This front cover of a slide-in drive tray guides air and fingers, and gives the tray's handle its stops. From the tray's centreline, the drive's base and the rear face of a 1 mm steel wall, it fits between bay walls at x = -54 and 55.75 and within 28 mm of height. The wall, with 0.1 mm foil on its front, offers 5 mm wide holes at x = -20.1, z = 10.1 and 20.85, and x = 20.2, z = 4.75 and 15.5. The handle fills z = 7.1 to 22, at its hub only to 20.75, and turns on a 3 mm pin at x = -47.5, y = -24, inserted from below with a 5.5 mm head. Two ears of the wall, 1 mm thick and 6.4 mm wide, reach forward into the cover and hold the pin: the lower one's underside is at z = 2.3, the upper one's top at z = 22. The handle's lug leaves at the left between z = 11.5 and 18.8, and at 90 degrees presses right with 208 N at x = -44. The handle's latch hooks leftward round an edge at x = 10.6, y = -13. Two 2 mm light pipes come from behind at x = 53.5, z = 15.7 and 12.5, and bend in to arrive at x = 43.5 and 47.7, z = 12.5. The lug also thrusts the tray right with 80 N. UL 94 V-0; 200,000 a year.

One PC-ABS moulding, drawn front to rear with 0.6° of draft, does all of this with walls near 1.6 mm.

Four hooks snap through the wall's holes, so no screws are needed. Their arms are 13.25 mm long and 1.5 mm thick and bend by 0.54 mm: 1.5 x 1.5 x 0.54 / 13.25² = 0.7% strain, which PC-ABS stands.

Posts between floor or sill and roof take the handle's loads. The one at x = -43.8 stops the open lug; it is an angle, 8.8 mm wide in the direction of the 208 N. Another is the latch's keeper. Two pads on the right side reach x = 55.7 and help to pass the 80 N into the bay's wall.

The left cheek has a window for the lug, and the sill under the handle a bore for the pin, which needs a slide in the mould. Louvres fill the right third, with two light windows whose funnels guide the pipes in. A curved scoop, 68 mm in radius, gives the fingers room.

CAD program (CadQuery, mm):

```python
"""Bezel."""

from math import cos, radians, tan
import cadquery as cq

BAY_X = 55.75  # the bay's right wall; the left wall is at -54
WALL_T = 1
FOIL = 0.1
DRAFT, WALL = 0.6, 1.6
X0, X1, Z0, Z1, BACK, FRONT = -53, 54.5, FOIL, 25.4, -WALL_T - FOIL, -32.5  # left, right, bottom, top, rear and front
SPLIT = -13  # rear edge of louvres, posts and sill
SLOPE, FLARE = (depth * tan(radians(DRAFT)) for depth in (BACK - SPLIT, SPLIT - FRONT))  # the draft behind and before that edge
SCOOP_X, SCOOP_Y, SCOOP_R = 12, -20.7, 68
SILL_X, SILL_Z, SILL_T = -25, 6.8, 2.2
CHEEK_Y, WINDOW_Z = -24.6, (11, 19.3)
LOUVRE_X, LOUVRE_Z, LOUVRE_PITCH, LOUVRE_GAP, LOUVRES, NOTCH = 19.5, 2.3, 5.75, 3.4, 4, 2.5
KEEPER, KEEPER_Y = (4, 10.4), -15.5  # a post from floor to roof
OPEN_POST, OPEN_POST_Y, OPEN_WEB = (-43.8, -35), -19.8, 1.8  # an angle from sill to roof: stops the open handle's lug
PADS_Z, PAD_Y = [(8.2, 9.6), (18.2, 19.6)], -27  # two ribs on the right side lead the lug's side thrust into the bay's wall
SLITS_Z, SLIT_W, SLIT_Y = (12.7, 15.7), 1.5, -7.5
VENT_D, VENT_PITCH, VENT_X, VENT_Z, VENT_COLUMNS = 5, 6.2, -35.6, 12.8, 13
VENTS = {(column, row): (VENT_X + (column + row % 2 / 2) * VENT_PITCH, VENT_Z + (row - 1.5) * VENT_PITCH * cos(radians(30)))
         for row, first in enumerate((0, -1, -1, 0)) for column in range(first, VENT_COLUMNS)}
HOOK_W, HOOK_T, BARB, BARB_Y, BARB_L, SHUT_OFF = 3.8, 1.5, 0.6, 0.25, 2.7, 3
HOOKS = [(VENTS[vent][0] + way * (VENT_D / 2 - 0.2), VENTS[vent][1], way) for vent, way in (((2, 1), 1), ((2, 3), 1), ((9, 0), -1), ((9, 2), -1))]  # x of the barbed face, z, barb right or left
STOP_POST, MOUTH_X = (HOOKS[0][0] - FLARE - 1.4, HOOKS[0][0] - FLARE), HOOKS[-1][0] + FLARE
LAMP_X, LAMP_Z, LAMP_W, LAMP_BLOCK, FUNNEL = {1: 43.5, -1: 47.7}, 12.5, 2.8, (41, 50.2), 3.2
PIPE_GATE_Z, PIPE_GATE_Y = (10.9, 17.3), -8
PIVOT = (-47.5, -24)
EAR_Z = (2.3, 23.3)
EAR_DROP = 1.3
EAR_TOP = EAR_Z[1] - EAR_DROP
EAR_RIB, EAR_RIB_Y, EAR_RIB_Z = (PIVOT[0] - 0.5, PIVOT[0] + 0.5), -20.5, EAR_TOP + 0.3  # a rib under the bezel's roof backs the steel wall's upper ear when the tray hangs by its handle
PIN_HEAD = 5.5
SILL_HOLE = 3.4
HUB_R = 3.6
GRIP_BACK = PIVOT[1] + HUB_R


def box(u, v):
    """A rectangle from u[0] to u[1] and from v[0] to v[1]."""
    return [(u[0], v[0]), (u[1], v[0]), (u[1], v[1]), (u[0], v[1])]


def drafted(outline, start, end, taper=DRAFT):
    """An anticlockwise outline in x and z, extruded along Y from start to end, narrowing as it goes."""
    body = cq.Workplane("XZ", origin=(0, start, 0)).polyline(outline).close().extrude(abs(end - start), taper=taper)
    return body if end < start else body.mirror("XZ", (0, start, 0))


def hook_prism(x, z, way, plan):
    """An outline in y and in the height over a snap hook's barbed face, as wide as the hook, which narrows toward its tip."""
    half = HOOK_W / 2 - (BARB_L - SPLIT) * tan(radians(SHUT_OFF))
    side = [(SPLIT, z - HOOK_W / 2), (BARB_L, z - half), (BARB_L, z + half), (SPLIT, z + HOOK_W / 2)]
    return (
        cq.Workplane("XY", origin=(0, 0, z))
        .polyline([(x + way * h, y) for y, h in plan]).close()
        .extrude(HOOK_W, both=True)
        .intersect(cq.Workplane("YZ").polyline(side).close().extrude(X1, both=True))
    )


def bezel_hook(x, z, way):
    """An arm whose barb catches behind the front wall."""
    rise = (BARB_Y - SPLIT) * tan(radians(DRAFT))
    return hook_prism(x, z, way, [(SPLIT, 0), (BARB_Y, rise), (BARB_Y, rise + BARB), (BARB_Y + 0.6, rise + BARB - 0.02), (BARB_L, -0.3), (BARB_L, rise + 0.1 - HOOK_T), (SPLIT, -HOOK_T)])


def bezel_rooms():
    """The hollows that open to the rear: behind the louvres, in the sill, the slits at the left, the lead-ins of the pads and the ear's rib, and the light pipes' gate and funnels."""
    gate = box((X1 - 2 * WALL, X1 + 1), PIPE_GATE_Z)
    slits = [box((X0 - 1, X0 + 2 * WALL), (z - SLIT_W / 2, z + SLIT_W / 2)) for z in SLITS_Z]
    rear = drafted(box((X0 + WALL, X1 - WALL), (Z0 + WALL, Z1 - WALL)), BACK, SPLIT)
    sill = drafted(box((X0 + WALL + SLOPE, SILL_X - 2), (Z0 + WALL + SLOPE, SILL_Z - SILL_T + 0.3)), SPLIT, FRONT + WALL)
    lead_in = (
        cq.Workplane("XY")
        .polyline([(X1, BACK), (X1 + 1.5, BACK - 3), (2 * X1, BACK - 3), (2 * X1, BACK)]).close()
        .extrude(2 * Z1, both=True)
    )
    funnels = [drafted(box((x - FUNNEL / 2, x + FUNNEL / 2), (LAMP_Z - FUNNEL / 2, LAMP_Z + FUNNEL / 2)), SPLIT, SPLIT - 3, 7.5) for x in LAMP_X.values()]
    ramp = drafted(box((EAR_RIB[0] - 1.5, EAR_RIB[1] + 1.5), (EAR_TOP - 2, EAR_RIB_Z + 0.8)), SPLIT, SPLIT - 4, 15)
    return [rear, sill, lead_in, ramp, *funnels, drafted(gate, BACK, PIPE_GATE_Y, SHUT_OFF), *[drafted(s, BACK, SLIT_Y, SHUT_OFF) for s in slits]]


def bezel_bore():
    """The pivot pin's way in from below: clear of its head in the floor, and of its shank in the sill."""
    head = cq.Workplane("XY", origin=(*PIVOT, -1)).circle(PIN_HEAD / 2 + 0.35).extrude(EAR_Z[0] + 1.5)
    shank = cq.Workplane("XY", origin=(*PIVOT, -1)).circle(SILL_HOLE / 2).extrude(SILL_Z + 1.5)
    return head.union(shank)


rim = WALL + SLOPE - FLARE
left, right, floor, roof = X0 + rim, X1 - rim, Z0 + rim, Z1 - rim

# the mouth's openings, between the posts
mouth = [
    [(left, SILL_Z), (OPEN_POST[0], SILL_Z), (OPEN_POST[0], roof), (EAR_RIB[1], roof),
     (EAR_RIB[1], EAR_RIB_Z), (EAR_RIB[0], EAR_RIB_Z), (EAR_RIB[0], roof), (left, roof)],
    [(OPEN_POST[1], SILL_Z), (SILL_X, SILL_Z), (SILL_X, floor), (STOP_POST[0], floor), (STOP_POST[0], roof), (OPEN_POST[1], roof)],
    box((STOP_POST[1], KEEPER[0]), (floor, roof)),
    box((KEEPER[1], MOUTH_X), (floor, roof)),
]

# the two middle louvres make room for the lamps' block
louvres_z = [LOUVRE_Z + k * LOUVRE_PITCH for k in range(LOUVRES)]
bottom, lower, upper, top = louvres_z
block_left, block_right = LAMP_BLOCK
block_floor, block_roof = LAMP_Z - LAMP_W / 2 - 1.1, LAMP_Z + LAMP_W / 2 + 1.1
louvres = [
    box((LOUVRE_X, right), (bottom, bottom + LOUVRE_GAP)),
    [(LOUVRE_X, lower), (right, lower), (right, lower + LOUVRE_GAP), (block_right, lower + LOUVRE_GAP),
     (block_right, block_floor), (block_left, block_floor), (block_left, lower + LOUVRE_GAP), (LOUVRE_X, lower + LOUVRE_GAP)],
    [(LOUVRE_X, upper), (block_left, upper), (block_left, block_roof), (block_right, block_roof),
     (block_right, upper), (right, upper), (right, upper + LOUVRE_GAP), (LOUVRE_X, upper + LOUVRE_GAP)],
    box((LOUVRE_X, right), (top, top + LOUVRE_GAP)),
]
lamps = [box((x - LAMP_W / 2, x + LAMP_W / 2), (LAMP_Z - LAMP_W / 2, LAMP_Z + LAMP_W / 2)) for x in LAMP_X.values()]

bezel = drafted(box((X0, X1), (Z0, Z1)), BACK, FRONT)
for z in PADS_Z:
    bezel = bezel.union(drafted(box((X1 - 1, BAY_X), z), BACK, PAD_Y))
bezel = bezel.cut(cq.Workplane("XY", origin=(SCOOP_X, SCOOP_Y - SCOOP_R, 0)).circle(SCOOP_R).extrude(Z1))
for room in bezel_rooms():
    bezel = bezel.cut(room)
for opening in (*mouth, *louvres, *lamps):
    bezel = bezel.cut(drafted(opening, FRONT, SPLIT))
# the handle's two stops, the latch's keeper and the ear's rib stand back from the front
for (a, b), low, y in ((STOP_POST, floor, GRIP_BACK), (KEEPER, floor, KEEPER_Y), (OPEN_POST, SILL_Z, OPEN_POST_Y), (EAR_RIB, EAR_TOP, EAR_RIB_Y)):
    bezel = bezel.cut(drafted(box((a - 1, b + 1), (low, roof)), FRONT, y))
bezel = bezel.cut(drafted(box((OPEN_POST[0] + OPEN_WEB, OPEN_POST[1] + 1), (SILL_Z, roof)), FRONT, KEEPER_Y))
# the left cheek is cut back for the heel, and has a window for the lug
bezel = bezel.cut(drafted(box((X0 - 1, left + 1), (SILL_Z, roof)), FRONT, CHEEK_Y))
bezel = bezel.cut(drafted(box((X0 - 1, left + 1), WINDOW_Z), CHEEK_Y, SPLIT - 0.5))
# the louvres run on round the right corner
for z in louvres_z:
    bezel = bezel.cut(drafted(box((X1 - 5, X1 + 1), (z, z + LOUVRE_GAP)), FRONT, FRONT + NOTCH))
for hook in HOOKS:
    bezel = bezel.union(bezel_hook(*hook))
bezel = bezel.cut(bezel_bore())

result = bezel
```
